- A horizontal load arm, a 120 wide and 100 high tube with a 5 wall, is welded to an upright hub of 109, made of the alloy steel 42CrMo4. The hub's hole removes most of the arm's top wall just where that wall pulls hardest, with 66 kN.
- This part carries the pull from the top wall into the hub, and mustn't rely on weld seams alone.
- The hub ends flush with the arm's top. Above it stands a neck, 76 across and 14 high, which a plastic plug closes.
- The arm runs outward from the hub's axis for 1735.
- The load swings and is set down often, so the pull comes and goes.
- 40 a year.

To hold by form, the part has to go round something, and the neck offers itself. I lay a flat plate on the arm's top with a ring round the neck, bored 76.4. Before a cracked seam at the hub could let the arm go, the ring would have to tear.

The ring is as wide as the hub, 109, so 32.6 of steel remain beside the neck, both sides together. At 8 thick, the whole 66 kN would give 253 MPa there, below the yield of S355 even if no seam at the hub helped. The neck still stands 6 proud for its plug.

From the ring the plate tapers to 30 over 280 mm. Between the hub and the rounded corners, its two long edges give 515 mm of seam on the arm, about 128 N per mm, and the taper lets the force pass into the wall gradually. The end is still 30 wide and 8 thick on a 5 wall, so a crack in the arm would most likely start there, and its seam is looked over at every service.

It is cut by laser and welded on when arm and hub are joined. The hub's 42CrMo4 hardens and cracks beside a cold seam, so it is heated to about 250 °C before welding and left to cool slowly.

The part in build123d (millimetres):

```python
"""Arm strap. Rings the hub's neck, so that the 66 kN in the arm's top wall hang on the hub by form as well as by the seams."""

from build123d import *

WELD_PLAY = 0.4  # in a hole that takes a welded boss
HUB_D = 109
HUB_NECK = 76
ARM_STRAP_L, ARM_STRAP_T = 280, 8
STANDING = (Align.CENTER, Align.CENTER, Align.MIN)


def outline(*points, plane=Plane.XY):
    """A polygon; a point's third number rounds that corner."""
    with BuildSketch(plane) as sketch:
        Polygon(*[p[:2] for p in points], align=None)
        for p in points:
            if len(p) > 2:
                fillet(sketch.vertices().sort_by_distance((*p[:2], 0))[0], p[2])
    return sketch.sketch


def boss(d, z0, z1, places=((0, 0),), mode=Mode.ADD):
    """A round boss from z0 to z1 at each place."""
    with Locations(*places):
        with Locations((0, 0, z0)):
            Cylinder(d / 2, z1 - z0, align=STANDING, mode=mode)


def drill(d, places=((0, 0),), depth=None):
    """Holes right through, or so deep under each place."""
    boss(d, -(depth or 2000), 0 if depth else 2000, places, Mode.SUBTRACT)


with BuildPart() as plate:
    extrude(outline((0, -HUB_D / 2), (ARM_STRAP_L, -15, 10), (ARM_STRAP_L, 15, 10), (0, HUB_D / 2)), ARM_STRAP_T)
    Cylinder(HUB_D / 2, ARM_STRAP_T, align=STANDING)
    drill(HUB_NECK + WELD_PLAY)

result = plate.part
```
